- Job: carry an electronics pack on a live cockroach's thorax without locking its three back plates together.
- Datum: x runs rearwards from the front of the pack's lowest board, and z = 0 is the underside of the adhesive layer below that board. The board is 33 × 17.8 mm.
- The back is arched. Half width / side edge z / crown z, in mm:
  - front plate: x 12: 8.7 / −6.7 / −2.1; x 15.3: 9.7 / −6.8 / −1.7; x 18: 9.6 / −6.9 / −1.6
  - middle plate: x 18.4: 9.5 / −7.1 / −2.1; x 20.5: 11 / −7.3 / −1.9; x 25.8: 11.4 / −7.8 / −1.8
  - rear plate: x 26.5: 11.2 / −8.1 / −2.2; x 28.6: 11.9 / −8.6 / −2.1
- Seams lie at x = 18 and 25.8.
- Load: a 10 N knock downwards at x = 39.
- Animals differ slightly in shape.
- 20 a year, dry use.

Three plates that shift rule out a solid block, so I use a flat top with free columns below. Elastic resin of Shore 50A lets them bend and take up differences between animals. At 20 a year it is printed, flat top on the platform, so that no support marks a column's tip.

The top is 17 × 14.5 × 1.1 mm, centred at x = 21. The columns are 1.2 mm square at 1.8 mm pitch. That grid puts column edges at x = 18 and 25.8, so none bridges a seam. The tips are cut to the back with 0.05 mm left for glue. The longest columns, at the front corners, are nearly 3 mm.

An oval of 14 × 7.8 mm over the crown has no columns, because along the crown the gap under the top plate is only 0.5 to 1.1 mm, too short for a column to bend much. That leaves 48 columns and 69 mm² of tips. The knock acts 18 mm behind their middle and puts about 0.8 MPa on the rear row, to be proved by test.

The model, in build123d:

```python
"""Saddle. Flat on top. Its free columns bend to each animal, and none bridges a seam between the three plates of the thorax.
Here z = 0 is the board's top face, 1.3 mm above the brief's z = 0; x is the same."""

import functools
from math import cos, pi, radians, sin
from build123d import *

CONTROLLER_T = 0.8
SADDLE_X, SADDLE_L, SADDLE_W, SADDLE_T, SADDLE_TAPE_T = 21, 17, 14.5, 1.1, 0.5
COLUMN_W, COLUMN_PITCH, COLUMNS = 1.2, 1.8, (9, 8)
SADDLE_HOLLOW = (7, 3.9)  # half axes of the oval over the crown, which has no columns
SADDLE_DEPTH = 5
SADDLE_BOND = 0.05
SADDLE_TOP = -CONTROLLER_T - SADDLE_TAPE_T
BACK_LEAN = 12
BELLY_LEAN = 30
PRONOTUM = [(3.7, 1.5, -7.6, -7.1, -7.9), (4.5, 3.6, -7.7, -6.1, -8.3), (6, 5.4, -7.8, -5.1, -8.9), (8.5, 7.2, -7.9, -4.2, -10), (12, 8.7, -8, -3.4, -11.1), (15.3, 9.7, -8.1, -3, -11.7), (18, 9.6, -8.2, -2.9, -11.9)]
MESONOTUM = [(16.8, 8.2, -8.3, -3.7, -11.2), (18.4, 9.5, -8.4, -3.4, -11.7), (20.5, 11, -8.6, -3.2, -12.2), (23.3, 11.7, -8.8, -3.1, -12.6), (25.8, 11.4, -9.1, -3.1, -13)]
METANOTUM = [(24.6, 10.3, -9.1, -3.7, -12.4), (26.5, 11.2, -9.4, -3.5, -13), (28.6, 11.9, -9.9, -3.4, -13.7)]
WAIST_AT = (31.3, 0, -10.6)
WAIST_SLOPE = 14
WAIST_SIZE = (11.9, 6.8, 3.9)
WAIST = Pos(WAIST_AT) * Rot(0, WAIST_SLOPE, 0)


def arch(w, h, lean, start=0.0, end=1.0, steps=10):
    """Points across a back or a belly, from its right edge to its left."""
    edge = radians(lean)
    turns = [edge + (pi - 2 * edge) * (start + (end - start) * k / steps) for k in range(steps + 1)]
    return [(w * cos(t) / cos(edge), h * (sin(t) - sin(edge)) / (1 - sin(edge))) for t in turns]


def section(plane, w, back, belly):
    with BuildSketch(plane) as outline:
        with BuildLine():
            Spline(arch(w, back, BACK_LEAN))
            Spline(arch(w, -belly, BELLY_LEAN))
        make_face()
    return outline.sketch


def plate_sections(rows):
    return [section(Plane.YZ.offset(x).shift_origin((x, 0, edge)), w, back - edge, edge - belly) for x, w, edge, back, belly in rows]


@functools.cache
def thorax_plates():
    with BuildPart() as plates:
        loft(plate_sections(PRONOTUM))
        loft(plate_sections(MESONOTUM))
        loft(plate_sections(METANOTUM) + [section(Plane(WAIST * Plane.YZ.location), *WAIST_SIZE)])
    return plates.part


grid = [place.position for place in GridLocations(COLUMN_PITCH, COLUMN_PITCH, *COLUMNS).local_locations]
columns = [(SADDLE_X + at.X, at.Y) for at in grid if (at.X / SADDLE_HOLLOW[0]) ** 2 + (at.Y / SADDLE_HOLLOW[1]) ** 2 > 1]
with BuildPart() as saddle:
    with BuildSketch(Plane.XY.offset(SADDLE_TOP)):
        with Locations((SADDLE_X, 0)):
            RectangleRounded(SADDLE_L, SADDLE_W, 0.4)
    extrude(amount=-SADDLE_T)
    with BuildSketch(Plane.XY.offset(SADDLE_TOP - SADDLE_T)):
        with Locations(*columns):
            Rectangle(COLUMN_W, COLUMN_W)
    extrude(amount=-SADDLE_DEPTH)
    with Locations((0, 0, SADDLE_BOND)):
        add(thorax_plates(), mode=Mode.SUBTRACT)

result = saddle.part
```
